Two upright masts carry the cameras of a vineyard rover and fold as one frame. Bars between them keep them parallel and share out any push; one joins the masts and one their lower arms.

- Masts and arms are 40 mm square aluminium tubes with 3 mm walls. Their facing walls are parallel and 538 mm apart.
- A person may push the top of one mast with 200 N, square to the frame. Half of that has to cross to the other mast through one bar.
- The joints must have no play, or the cameras lose their calibration.
- The frame lives outdoors, and rain must not run into it.
- Four bars a year.

Play-free joints between aluminium tubes mean welding, so the bar is the same 40 x 40 x 3 mm 6063 tube as its neighbours. Equal widths let the walls meet edge to edge, and one stock size serves the whole frame.

With 100 N crossing a 538 mm span, each end takes 100 x 269 = 27 N m. The tube's section modulus is 5,099 mm3, so that is about 5 MPa, small even for metal softened by the weld.

Both ends are sawn square to a length of 538 mm, so the bar itself sets the distance between the masts during welding. The one hole, 4.1 mm in the middle of one wall, lets hot air out while the second end is closed. That wall is turned downward, so that rain doesn't run in while the frame stands upright. Folding turns the frame by 90 degrees, and an open hole in the upper bar would then face sideways, where rain can run in. So once the welds are cold, a 4 mm sealed blind rivet closes the hole in each bar.

The model, in build123d:

```python
"""Crossbar."""

from build123d import *

RIVET_HOLE = 4.1
TUBE, TUBE_WALL, TUBE_CORNER = 40, 3, 1
MAST_X = (-220, 358)
BAR_L = MAST_X[1] - MAST_X[0] - TUBE


def extent(span):
    return span[1] - span[0]


def rounds(d, places, z, plane=Plane.XY, mode=Mode.ADD):
    """Round bosses at places on a plane, over the span z along its normal."""
    with BuildSketch(plane.offset(z[0])) as outline:
        with Locations(*places):
            Circle(d / 2)
    extrude(outline.sketch, amount=extent(z), mode=mode)


def bores(d, places, z, plane=Plane.XY):
    rounds(d, places, z, plane, Mode.SUBTRACT)


SIDE_PLANE = Plane(origin=(0, 0, 0), x_dir=(1, 0, 0), z_dir=(0, -1, 0))  # (x, z), its normal toward -y


def tube_section():
    with BuildSketch() as section:
        RectangleRounded(TUBE, TUBE, TUBE_CORNER)
        Rectangle(TUBE - 2 * TUBE_WALL, TUBE - 2 * TUBE_WALL, mode=Mode.SUBTRACT)
    return section.sketch


def wall(side):
    """The span of a tube's wall on that side."""
    return tuple(sorted((side * TUBE / 2, side * (TUBE / 2 - TUBE_WALL))))


with BuildPart() as bar:
    extrude(tube_section(), amount=BAR_L)
    bores(RIVET_HOLE, [(0, BAR_L / 2)], wall(-1), SIDE_PLANE)  # vent for welding; a sealed blind rivet closes it once the welds are cold

result = bar.part
```
